A suction cup rides on this rod, which slides back against a spring when the cup touches a moulding. Datum: the front face of the guide.

- The guide is 26 mm long, with a 6.4 mm front hole and a 6 mm bush at each end. The rear bush may be squeezed oval by up to 0.07 mm.
- The spring is 7.5 mm inside, 8.5 mm outside and 15.5 mm long at rest. Its coils close up at 3.5 mm, which must never happen. Stroke 10 mm.
- An M4 washer and stop nut, 5.8 mm high together, hold the rod against the guide's rear face.
- The silicone cup's neck is 6.7 mm in bore and 5 mm long, and opens to 9.6 mm behind.
- Vacuum enters by one M5 hose fitting and passes on by another opposite. Each seals on an 8 mm washer and enters 4 mm.
- The cup's lip, 25.5 mm from its neck's end, takes 4.7 N.
- 800 a year.

Two opposed fittings need two opposed flats, so the rod starts as hexagon bar, 12 mm across flats. One M5 thread straight through the 11 mm head takes both, and a 3 mm airway joins it to the cup. The nipple has a 7 mm neck and an 8.2 mm head that the cup is stretched over.

Under the head a 7 mm collar, 5.5 mm long, fits inside the spring. It lands on the guide after 10 mm, with the spring still 2 mm from solid.

The shank is ground to 5.88 mm. That leaves 0.12 mm in the bushes, more than the squeeze can take. A 5.6 mm run-out under the collar lets the grinding wheel finish. Bending in the shank is highest at the front bush, 4.7 × 55 / 20 = 13 MPa. The shank ends 41.5 mm below the head, level with the guide's rear face, in an M4 stud for washer and nut.

Free-cutting steel turns well at this slenderness, and nickel plating keeps rust off.

The part in OpenSCAD (millimetres):

```openscad
// Plunger rod.

$fn = 96;
eps = 0.01;

EDGE = 0.5;       // height of the hexagon's chamfer and of the nipple's rim
FINE_EDGE = 0.3;  // chamfer of the shank's end
PORT = 5;         // every air port is M5
BUSH_D = 6;

// at the end of every turned thread
RELIEF_W = 1.5;
RELIEF_DEPTH = 0.6;

HEX = 12;

NIPPLE_D = 7;
NIPPLE_NECK = 5;
NIPPLE_HEAD_D = 8.2;
NIPPLE_TIP_D = 6;
NIPPLE_HEAD = 2.5;
AIRWAY = 3;

GUIDE_HEAD = 2;
GUIDE_Z = 16.5;
GUIDE_L = 24;

HEAD_Z = 34;
HEAD_L = 11;
HEAD_PORT_Z = 6;

PLUNGER_PLAY = 0.12;  // keeps the rod free when the guide's rear bush is squeezed oval
PLUNGER_STROKE = 10;
COLLAR_D = 7;
PLUNGER_D = BUSH_D - PLUNGER_PLAY;
PLUNGER_THREAD = 4;
PLUNGER_STUD = 7.5;

// for the grinding wheel, under the collar
RUN_OUT_D = 5.6;
RUN_OUT_W = 1;

SPRING_FITTED_LENGTH = HEAD_Z - GUIDE_Z - GUIDE_HEAD;
COLLAR_L = SPRING_FITTED_LENGTH - PLUNGER_STROKE;
PLUNGER_L = HEAD_Z - GUIDE_Z + GUIDE_L;

foot = -PLUNGER_L - PLUNGER_STUD;
top = HEAD_L + NIPPLE_NECK + NIPPLE_HEAD;


// Its flats face +y and -y.
module hexagon(flats) {
    circle(r = flats / sqrt(3), $fn = 6);
}

// The radius over a hexagon's corners.
function corners(flats) = round(100 * (flats / sqrt(3) + 0.05)) / 100;

// Section of a male thread, from its tip up to the shoulder at root: chamfer, thread, relief.
function stud(d, root, tip) = [
    [d / 2 - RELIEF_DEPTH, tip],
    [d / 2, tip + RELIEF_DEPTH],
    [d / 2, root - RELIEF_W],
    [d / 2 - RELIEF_DEPTH, root - RELIEF_W],
    [d / 2 - RELIEF_DEPTH, root]
];

// Section of the nipple that a cup is stretched over, from its root at z.
function nipple(z) = [
    [NIPPLE_D / 2, z],
    [NIPPLE_D / 2, z + NIPPLE_NECK],
    [NIPPLE_HEAD_D / 2, z + NIPPLE_NECK],
    [NIPPLE_HEAD_D / 2, z + NIPPLE_NECK + EDGE],
    [NIPPLE_TIP_D / 2, z + NIPPLE_NECK + NIPPLE_HEAD]
];

// The collar under the head ends the stroke before the spring is solid.
function collar_section() = [
    [COLLAR_D / 2, -COLLAR_L],
    [COLLAR_D / 2, 0],
    [HEX / 2, 0],
    [corners(HEX), EDGE]
];

// The head stands on z = 0.
function plunger_section() = concat(
    stud(PLUNGER_THREAD, -PLUNGER_L, foot),
    [
        [PLUNGER_D / 2 - FINE_EDGE, -PLUNGER_L],
        [PLUNGER_D / 2, FINE_EDGE - PLUNGER_L],
        [PLUNGER_D / 2, -COLLAR_L - RUN_OUT_W],
        [RUN_OUT_D / 2, -COLLAR_L - RUN_OUT_W],
        [RUN_OUT_D / 2, -COLLAR_L]
    ],
    collar_section(),
    [[corners(HEX), HEAD_L]],
    nipple(HEAD_L)
);

module rod() {
    difference() {
        intersection() {
            rotate_extrude()
                polygon(concat([[0, foot]], plunger_section(), [[0, top]]));
            linear_extrude(height = 2 * (eps - foot), center = true)
                hexagon(HEX);
        }

        // air port across the head
        translate([0, 0, HEAD_PORT_Z])
            rotate([90, 0, 0])
                cylinder(d = PORT, h = HEX + 2 * eps, center = true);

        // airway from the nipple down to the port
        translate([0, 0, HEAD_PORT_Z])
            cylinder(d = AIRWAY, h = top - HEAD_PORT_Z + eps);
    }
}

rod();
```
